- Covers two downward radar antennas (6 to 8.5 GHz) and a camera's view under a drone.
- It closes against a flat oval plate, 120 x 210 mm. Datum: the plate's centre and lower face, y along the long axis.
- The plate has M2.5 threads at (55.5 cos t, 100.5 sin t), with t = 15 degrees and every 30 after. The screws are 6 mm long and may enter the plate by 2.5 mm.
- The antennas hang 3.5 mm below the plate, across x = ±27 and y = 22 to 78 on both sides of the centre.
- The camera looks down through a bonded oval window, 36 x 66 x 1 mm, at the centre.
- Water that gets in must run out.
- Depth: 24 mm at most, to keep ground clearance.
- Volume: 150 a year.

Radar has to pass, so the cover is plastic, and thin in front of the antennas. Outside the window's ledge the face is 1.6 mm thick, under a twentieth of the 35 mm wavelength at 8.5 GHz. PA12 printed from powder needs no mould, which suits 150 pieces with bosses, a ledge and side holes.

The cover is 8 mm deep. That leaves 2.9 mm between antennas and face, and 1.9 mm at the window's ledge. The window lies flush in a 1 mm recess, with 0.2 mm of play all round and a 3 mm lap to bond on.

A 4 mm rim carries the screw bosses. The heads sit in pockets open to the side, on 3.5 mm of material, so 2.5 mm of each screw enters the plate. The holes are 3.1 mm and take up the print's scatter.

Four 2 mm drains pierce the rim level with the inner face. They can't empty the window: in flight it lies 0.6 mm lower still, inside a ledge that stands 1.6 mm above it, and with these drains alone up to 2.3 ml of water would stay in front of the camera. So at each end of the window a slot of 4 x 10 mm cuts through ledge and face. It reaches 5 mm past the window's edge, where the water runs off. The two slots take a twentieth of the window's bond, and must be kept free of adhesive. They lie in front of the antennas' inner ends, but so small a gap in so thin a face doesn't trouble the radar.

The part in CadQuery (millimetres):

```python
"""Radome. The rim lies on z = 0, the face at +z."""

import math
import cadquery as cq


def sin(degrees):
    return math.sin(math.radians(degrees))


def cos(degrees):
    return math.cos(math.radians(degrees))


def polar(radius, degrees):
    return cq.Vector(radius * cos(degrees), radius * sin(degrees), 0)


PRINT_PLAY = 0.4
RADOME, RADOME_H, RADOME_WALL, RADOME_FILLET, RADOME_SEAT = (120, 210), 8, 1.6, 4, 3.5
RADOME_SCREWS = [((RADOME[0] / 2 - 4.5) * cos(15 + 30 * k), (RADOME[1] / 2 - 4.5) * sin(15 + 30 * k)) for k in range(12)]
RADOME_HOLE = 3.1  # ISO 273 coarse for M2.5, which takes up the print's scatter
RADOME_DRAIN = 2  # at the floor, on all four sides
WINDOW, WINDOW_T, WINDOW_LAP = (36, 66), 1, 3
WINDOW_DRAIN = (10, 4)  # slots at the window's two ends, since it lies below the floor in flight

a, b = RADOME[0] / 2, RADOME[1] / 2
radome = cq.Workplane("XY").ellipse(a, b).extrude(RADOME_H).edges(">Z").fillet(RADOME_FILLET)

bosses = cq.Workplane("XY").pushPoints(RADOME_SCREWS).circle(4.5).extrude(RADOME_H - RADOME_WALL)
cavity = (
    cq.Workplane("XY")
    .ellipse(a - RADOME_FILLET, b - RADOME_FILLET)
    .extrude(RADOME_H - RADOME_WALL)
    .cut(bosses)
)
radome = radome.cut(cavity)

ledge = (  # ledge for the window
    cq.Workplane("XY", origin=(0, 0, RADOME_H - RADOME_WALL - WINDOW_T))
    .ellipse(WINDOW[0] / 2 + 2, WINDOW[1] / 2 + 2)
    .extrude(WINDOW_T)
)
recess = (
    cq.Workplane("XY", origin=(0, 0, RADOME_H - WINDOW_T))
    .ellipse((WINDOW[0] + PRINT_PLAY) / 2, (WINDOW[1] + PRINT_PLAY) / 2)
    .extrude(WINDOW_T)
)
radome = radome.union(ledge).cut(recess)

opening = (
    cq.Workplane("XY")
    .ellipse(WINDOW[0] / 2 - WINDOW_LAP, WINDOW[1] / 2 - WINDOW_LAP)
    .extrude(RADOME_H)
)
window_drains = (  # water runs off the window's ends
    cq.Workplane("XY")
    .pushPoints([(0, WINDOW[1] / 2), (0, -WINDOW[1] / 2)])
    .slot2D(*WINDOW_DRAIN, 90)
    .extrude(RADOME_H)
)
screw_holes = cq.Workplane("XY").pushPoints(RADOME_SCREWS).circle(RADOME_HOLE / 2).extrude(RADOME_H)
radome = radome.cut(opening.union(window_drains)).cut(screw_holes)

for x, y in RADOME_SCREWS:
    seat = (
        cq.Workplane("XY", origin=(1.05 * x, 1.05 * y, RADOME_SEAT))
        .slot2D(0.1 * math.hypot(x, y) + 5.4, 5.4, math.degrees(math.atan2(y, x)))
        .extrude(RADOME_H)
    )
    radome = radome.cut(seat)

for r, angle in ((a, 0), (b, 90), (a, 180), (b, 270)):
    origin = polar(r, angle) + cq.Vector(0, 0, RADOME_H - RADOME_WALL - RADOME_DRAIN / 2 + 0.1)
    drain = (
        cq.Workplane(cq.Plane(origin, cq.Vector(0, 0, 1), polar(1, angle)))
        .circle(RADOME_DRAIN / 2)
        .extrude(-RADOME_FILLET - 1)
    )
    radome = radome.cut(drain)

result = radome
```
